Under each leg of a toy robot sits what looks like a crawler track, though hidden wheels do the driving; this is the right one, and it also makes the leg rock. Measured outward from the robot's middle plane (x), rearward from the hip (y) and up from the floor (z), it hangs on two leg pegs of 1.6 mm at y ±9, z 12.9, which span x 14.5 to 16.8, below a leg whose underside is at z 10.6 out to x 17.6, beyond which its side hangs down to z 7.5, and the leg swings 4 degrees each way about y 0, z 24.5. A 2.4 mm crank pin at x 10.9 to 14.2 circles at a radius of 1.3 about y 6.5, z 6.2 and pushes with up to 8 N; a 12.4 mm wheel on that centre and a 7 mm wheel at y −11, z 3.5 must reach the floor, which the track must never touch. The small wheel's bearings reach into the track's room, out to x 7.2 and forward to y −15.2, and must stay clear of it as it swings. We need 200,000 a year.

The piece is a shell round moving wheels, so it is moulded in ABS, pulled outward, with 1.3 walls round the edge, a side 1.1 thick, and open above and below. The openings lean 3.5 degrees, because the mould's halves shut on each other there.

The crank works in a slot between two cheeks on the outer wall. It is 2.6 wide for the 2.4 pin and points at the hip, so the pin slides along it and pushes only sideways. The sole's outline cuts the shorter cheek to about 6.5 × 1.4 at its root. With 8 N at its free edge, 2.9 from the wall, that root sees 23 / 2.1 mm³ = 11 MPa.

The track is 41.5 long and its sole is 2 above the floor at the lowest. At 4 degrees of swing the heel still clears by about 1 mm. Two tabs with 1.7 holes rise to the pegs, where they are cemented. Tread grooves, a sunk side and two raised discs give the look of a track.

CAD program (FreeCAD, mm):

```python
"""Track right. Built as the left one at +x and then mirrored, so it lies at negative x, and outward is -x; y and z are the brief's."""

import math
import FreeCAD as App
import Part
from FreeCAD import Vector

DRAFT = 0.7
SHUT_OFF = 3.5  # lean of a hidden edge at which the mould's halves close on each other
PLAY, RUN = 0.1, 0.2  # where pieces only sit or run on steel, and where moulded ones run on each other
FRONT, REAR = -1, 1  # signs of y
LEG_GAP = 1.4
HIP_Z = 24.5
TRACK_TOP, TRACK_Z, TRACK_X = 10.6, 7, 17.6
TRACK_ENDS = {FRONT: (-16.5, 3.8), REAR: (17, 4.2)}  # y and radius of toe and heel
SOLE_R = 4.3  # between them it sags round the false wheels
TRACK_WALL, TRACK_SINK = 1.3, 1.3
TRACK_FLOOR_X, TRACK_SLOT_X, CHEEK = 14.5, 12.3, 1.4  # where the floor and the crank pin's slot begin, and the slot's walls
TRACK_OPEN, TRACK_WINDOW = 17.2, 17.6  # half lengths of the openings above and below, which narrow outward
TRACK_SIDE = 32.6  # length of the sunk side's upper edge
TREAD_GROOVES = (28, -48)  # degrees above level
FALSE_WHEEL = (11.2, 6.3, 5.2)  # y, z, diameter
TRACK_PEG, TRACK_PEG_D = (9, 12.9), 1.6
TYRE_D = 12.4
CRANK_D = 2.4


def step(start, length, angle):
    return start[0] + length * math.cos(math.radians(angle)), start[1] + length * math.sin(math.radians(angle))


def bearing(a, b):
    return math.degrees(math.atan2(b[1] - a[1], b[0] - a[0]))


def slope(angle):
    return math.tan(math.radians(angle))


AXLE = (6.5, TYRE_D / 2)
HIP = (0, HIP_Z)
SLOT_ANGLE = bearing(HIP, AXLE)


def rectangle(x, centre, length, width, angle=0):
    """A rectangle's wire across the x axis, its length turned angle from y."""
    corners = [step(step(centre, i * length / 2, angle), j * width / 2, angle + 90) for i, j in ((1, -1), (1, 1), (-1, 1), (-1, -1))]
    return Part.makePolygon([Vector(x, *p) for p in corners + corners[:1]])


def drafted_block(start, end, centre, length, width, taper, angle=0):
    """A rectangle drawn along x from start to end, narrowing by taper."""
    inset = 2 * abs(end - start) * slope(taper)
    return Part.makeLoft([rectangle(start, centre, length, width, angle), rectangle(end, centre, length - inset, width - inset, angle)], True, True)


def belt(x, circles):
    """The wire of a band laid anticlockwise round circles (y, z, radius) at x."""
    ways = [bearing(a, b) - math.degrees(math.acos((a[2] - b[2]) / math.dist(a[:2], b[:2]))) for a, b in zip(circles, circles[1:] + circles[:1])]
    edges = []
    for k, c in enumerate(circles):
        start, end, after = ways[k - 1], ways[k - 1] + (ways[k] - ways[k - 1]) % 360, circles[(k + 1) % len(circles)]
        edges.append(Part.Arc(*(Vector(x, *step(c, c[2], a)) for a in (start, (start + end) / 2, end))).toShape())
        edges.append(Part.LineSegment(Vector(x, *step(c, c[2], end)), Vector(x, *step(after, after[2], end))).toShape())
    return Part.Wire(edges)


def slot(x, centre, spacing, width, angle, depth):
    """A round-ended bar, spacing between the centres of its ends."""
    ends = [(*step(centre, s * spacing / 2, angle), width / 2) for s in (-1, 1)]
    return Part.Face(belt(x, ends)).extrude(Vector(depth, 0, 0))


def track_outline(x, gap):
    return belt(x, [*((y, TRACK_TOP - r, r + gap) for y, r in (TRACK_ENDS[REAR], TRACK_ENDS[FRONT])), *((s * FALSE_WHEEL[0], FALSE_WHEEL[1], SOLE_R + gap) for s in (FRONT, REAR))])


def track_body(gap=0.0, start=LEG_GAP, end=TRACK_X):
    """The track's outline, gap larger, drawn outward with draft."""
    return Part.makeLoft([track_outline(x, gap + (LEG_GAP - x) * slope(DRAFT)) for x in (start, end)], True, True)


TRACK_WALL_X = TRACK_X - TRACK_SINK - 1.1


def track_hollow(gap=0.0):
    hollow = track_body(gap - TRACK_WALL, 0, TRACK_WALL_X + gap)
    # open toward the leg
    top = TRACK_PEG[1] + 4
    opening = drafted_block(0, TRACK_WALL_X + gap, (0, (top + TRACK_Z) / 2), 2 * (TRACK_OPEN + gap), top - TRACK_Z, SHUT_OFF)
    # window for the wheels
    window = drafted_block(0, TRACK_FLOOR_X + gap, (0, (TRACK_Z - 1) / 2), 2 * (TRACK_WINDOW + gap), TRACK_Z - 1, SHUT_OFF)
    return hollow.fuse(opening).fuse(window).removeSplitter()


def make_track_left():
    face_x, wall_x = TRACK_X - TRACK_SINK, TRACK_WALL_X
    outward = Vector(1, 0, 0)

    hollow = track_hollow()
    for s in (-1, 1):  # cheeks of the crank pin's slot
        centre = step(step(AXLE, 1.3, SLOT_ANGLE), s * (CRANK_D + RUN + CHEEK) / 2, SLOT_ANGLE + 90)
        cheek = Part.Face(rectangle(TRACK_SLOT_X, centre, 8.4, CHEEK, SLOT_ANGLE))
        hollow = hollow.cut(cheek.extrude(Vector(wall_x + 0.5 - TRACK_SLOT_X, 0, 0)))

    track = track_body()
    track = track.makeFillet(0.4, [e for e in track.Edges if e.CenterOfMass.x > TRACK_X - 0.01])

    # grooves between the treads
    for angle in TREAD_GROOVES:
        for s, (y, r) in TRACK_ENDS.items():
            centre = step((y, TRACK_TOP - r), r + 0.45, 90 - s * (90 - angle))
            track = track.cut(drafted_block(TRACK_X + 1, 0, centre, 2, 1.6, DRAFT, s * angle))

    # sunk side
    track = track.cut(Part.Face(track_outline(face_x, -TRACK_WALL - 0.15)).extrude(Vector(2, 0, 0)))
    track = track.cut(Part.makeBox(2, TRACK_SIDE, 6, Vector(face_x, -TRACK_SIDE / 2, TRACK_Z)))
    track = track.removeSplitter()

    for s in (FRONT, REAR):
        centre = (s * FALSE_WHEEL[0], FALSE_WHEEL[1])
        wheel = Part.makeCylinder(FALSE_WHEEL[2] / 2, 0.4, Vector(face_x, *centre), outward)
        track = track.fuse(wheel.cut(slot(face_x, centre, 3.4 - 0.6, 0.6, -55, 0.4)))

    track = track.removeSplitter().cut(hollow)

    # tabs for the leg's pegs
    for s in (FRONT, REAR):
        y, z = s * TRACK_PEG[0], TRACK_PEG[1]
        tab = slot(wall_x, (y, z - 1.4), 2.8, 4, 90, face_x - wall_x)
        hole = Part.makeCylinder((TRACK_PEG_D + PLAY) / 2, face_x - wall_x, Vector(wall_x, y, z), outward)
        track = track.fuse(tab.cut(hole))
    return track.removeSplitter()


part = make_track_left()

result = part.mirror(Vector(0, 0, 0), Vector(1, 0, 0))
Part.show(result)
```
